- Drives the steering gear of a robot's wheel from a planetary gearbox.
- Mating gear: module 2, 72 teeth, 20 degree pressure angle, on an axis 96 mm away. Peak steering torque on that gear is 200 N m, in both directions.
- Datum: the collar on the gearbox shaft, distances toward the shaft's end.
- Shaft: 20 mm diameter, 27 mm long from the collar, with a 6 × 6 × 25 key and an M8 thread in its end. A 23 mm washer holds this part on.
- The gear's teeth lie from 9 to 29 mm.
- Four pillars leave 62 mm of free radius round the shaft.
- Greased and dry, inside the body.
- Quantity: 120 a year.

A 96 mm centre distance with 72 teeth of module 2 leaves 24 teeth for the pinion. The peak tooth force is 200 / 0.072 = 2.8 kN. Over 19 mm of shared width that bends the teeth with about 217 MPa, so I use quenched and tempered 42CrMo4. It is hobbed in that state and needs no grinding after hardening.

The teeth run the full 28 mm length. With no shoulder in the way, the hob passes straight through. The length is also 1 mm more than the shaft's, so the end washer clamps the pinion against the collar and not the shaft.

The bore is broached for the key. At 67 N m the key presses on the pinion with about 140 MPa, and more than 8 mm of steel remains between keyway and tooth root.

CAD program (build123d, mm):

```python
"""Steering pinion."""

import math
from build123d import *

SIDES = (1, -1)
CUT = Mode.SUBTRACT


def polar(radius, angle, centre=(0, 0)):
    return centre[0] + radius * math.cos(math.radians(angle)), centre[1] + radius * math.sin(math.radians(angle))


DRIVE_SHAFT_D = 20
DRIVE_HUB = 28
MODULE = 2
PINION_TEETH = 24
BACKLASH = 0.16
DRIVE_KEY = (6, 6, 25)


def outline(*corners):
    """A sketch through corners (x, y) or (x, y, radius)."""
    with BuildSketch() as sketch:
        Polygon(*[c[:2] for c in corners], align=None)
        for x, y, radius in [c for c in corners if len(c) > 2]:
            fillet(sketch.vertices().sort_by_distance((x, y, 0))[0], radius)
    return sketch.sketch


def pad(sketch, start, end, plane=Plane.XY, mode=Mode.ADD):
    extrude(plane.offset(start) * sketch, end - start, dir=plane.z_dir, mode=mode)


def block(xs, ys, zs, mode=Mode.ADD):
    with Locations(tuple(sum(pair) / 2 for pair in (xs, ys, zs))):
        Box(*(abs(b - a) for a, b in (xs, ys, zs)), mode=mode)


def turned(*corners):
    """A half section about Z through corners (radius, z) or (radius, z, chamfer)."""
    points = []
    for k, corner in enumerate(corners):
        at = Vector(corner[:2])
        beside = [Vector(corners[j % len(corners)][:2]) for j in (k - 1, k + 1)]
        points += [at + (p - at).normalized() * corner[2] for p in beside] if len(corner) > 2 else [at]
    return Plane.XZ * outline(*[(p.X, p.Y) for p in points])


def turn(*corners, mode=Mode.ADD):
    revolve(turned(*corners), Axis.Z, mode=mode)


def key_floor(key, shaft):
    return shaft / 2 - {6: 3.5, 8: 4, 10: 5}[key[0]]


def key_roof(key, shaft):
    return key_floor(key, shaft) + key[1] + 0.3


def keyway(key, bore, start, end, side=1):
    block((0, side * key_roof(key, bore)), (-key[0] / 2, key[0] / 2), (start, end), CUT)


def keyed_bore(key, bore, length):
    r = bore / 2
    turn((0, 0), (r + 0.5, 0), (r, 0.5), (r, length - 0.5), (r + 0.5, length), (0, length), mode=CUT)
    keyway(key, bore, 0, length)


def spur(teeth):
    """Involute teeth of 20 degrees, one of them on +x."""
    pitch = MODULE * teeth / 2
    base, root, tip = pitch * math.cos(math.radians(20)), pitch - 1.25 * MODULE, pitch + MODULE
    involute = lambda r: math.tan(math.acos(base / r)) - math.acos(base / r)
    half = lambda r: math.degrees((math.pi * MODULE - 2 * BACKLASH) / (4 * pitch) + involute(pitch) - involute(max(r, base)))
    start = max(root, base)
    radii = (start, (2 * start + tip) / 3, tip)
    with BuildSketch() as sketch:
        with BuildLine():
            for middle in [360 * k / teeth for k in range(teeth)]:
                for side in SIDES:
                    ThreePointArc(*[polar(r, middle + side * half(r)) for r in radii])
                    if start > root:
                        Line(polar(root, middle + side * half(root)), polar(start, middle + side * half(root)))
                ThreePointArc(*[polar(tip, middle + side * half(tip)) for side in (-1, 0, 1)])
                ThreePointArc(polar(root, middle + half(root)), polar(root, middle + 180 / teeth), polar(root, middle + 360 / teeth - half(root)))
        make_face()
    return sketch.sketch


with BuildPart() as pinion:
    pad(spur(PINION_TEETH), 0, DRIVE_HUB)
    keyed_bore(DRIVE_KEY, DRIVE_SHAFT_D, DRIVE_HUB)

result = pinion.part
```
